A mower's blade disc is driven directly by its motor, and this shaft joins the two at 3,000 rpm. Taking the motor's mounting face as zero and up as positive, two bearings of 8 mm bore sit at 7 to 14 mm and 56 to 63 mm, a lip seal for an 8 mm shaft runs between 0 and 5 mm, and the rotor has a 10 mm bore from 21 to 49 mm. Below, the disc's hub has an 8.04 mm bore with a flat 3.03 mm from the axis, up to -3.5 mm, and an M4 screw clamps its floor against the shaft's end at -16.5 mm. A lost blade leaves 23 N turning at -25 mm; peak torque is 0.3 N m, grit and wet grass reach the seal, and 20,000 are needed a year.

Grit under the seal's lip would groove a soft shaft, and the lower end is always wet. So I take stainless 420, harden it to 50 HRC, and grind the journals and the seal's track. It is turned from both ends.

Between the bearings it thickens to 9.96 mm. The shoulders, 42 mm apart, locate both inner rings. The 0.02 mm left all round in the rotor's bore is room for retaining compound: at 0.3 N m the bond carries only 60 N over nearly 900 mm².

The lower end keeps 8 mm, so seal, bearing and hub all go on from below. A flat 1 mm deep drives the hub, and a blind M4 thread in the end takes its screw. With a blade lost, the moment at the lower bearing is 23 N × 35.5 mm = 820 N mm, or 16 MPa in an 8 mm shaft, far below what this steel bears.

The part in build123d (millimetres):

```python
"""Spindle."""

from math import atan2, cos, radians, tan
from build123d import *

DRAFT = 1
BOND = 0.02  # off the radius of a shaft that is bonded with retaining compound
SPINDLE_Z, SPINDLE_FLAT, ROTOR_SEAT_D = (-16.5, -3, 14, 56, 63), 3, 10


def lean(height, draft=DRAFT):
    return abs(height) * tan(radians(draft))


def corners(x, y, dx, dy):
    return [(x + a * dx, y + b * dy) for a, b in ((-1, -1), (1, -1), (1, 1), (-1, 1))]


def oblong(x, y, width, length, radius=0):
    return [(*corner, radius) for corner in corners(x, y, width / 2, length / 2)]


def span(x0, x1, y0, y1, radius=0):
    return oblong((x0 + x1) / 2, (y0 + y1) / 2, abs(x1 - x0), abs(y1 - y0), radius)


def outline(points, z=0, grow=0):
    """A closed wire through corners (x, y) or (x, y, radius), moved outward by grow."""
    spots = [Vector(p[0], p[1], z) for p in points]
    sense = 1 if sum(a.cross(b).Z for a, b in zip(spots, spots[1:] + spots[:1])) > 0 else -1
    bends = []
    for k, (point, spot) in enumerate(zip(points, spots)):
        come, go = (spot - spots[k - 1]).normalized(), (spots[(k + 1) % len(spots)] - spot).normalized()
        turn = atan2(come.cross(go).Z, come.dot(go))
        out = Vector(come.Y + go.Y, -come.X - go.X).normalized() * sense
        corner, way = spot + out * (grow / cos(turn / 2)), 1 if turn * sense > 0 else -1
        radius = max(point[2] + way * grow, 0.3) if len(point) > 2 and point[2] else 0
        reach = radius * tan(abs(turn) / 2)
        bends.append((corner - come * reach, corner - out * way * radius * (1 / cos(turn / 2) - 1), corner + go * reach, radius))
    edges = []
    for (start, middle, end, radius), following in zip(bends, bends[1:] + bends[:1]):
        if radius:
            edges.append(Edge.make_three_point_arc(start, middle, end))
        edges.append(Edge.make_line(end, following[0]))
    return Wire(edges)


def prism(points, root, tip, draft=DRAFT, grow=0):
    """A drafted body along z. It has the outline at its tip and widens toward its root."""
    if not draft:
        return Solid.extrude(Face(outline(points, root, grow)), Vector(0, 0, tip - root))
    return Solid.make_loft([outline(points, root, grow + lean(tip - root, draft)), outline(points, tip, grow)], ruled=True)


def section(*points):
    """A sketch to revolve, through corners (radius, z) or (radius, z, fillet)."""
    with BuildSketch(Plane.XZ) as sketch:
        make_face(outline(points).edges())
    return sketch.sketch


(end, flat, low, high, top), r = SPINDLE_Z, ROTOR_SEAT_D / 2 - BOND
with BuildPart() as spindle:
    revolve(section((2, end), (3.5, end), (4, end + 0.5), (4, low), (r - 0.3, low), (r, low + 0.3), (r, high - 0.5), (r - 0.4, high), (4, high), (4, top - 0.5), (3.5, top), (0, top),
                    (0, end + 12.6), (1.65, end + 12), (1.65, end + 10), (2, end + 10)), Axis.Z)
    add(prism(span(-5, 5, SPINDLE_FLAT, 5), end, flat, 0), mode=Mode.SUBTRACT)

result = spindle.part
```
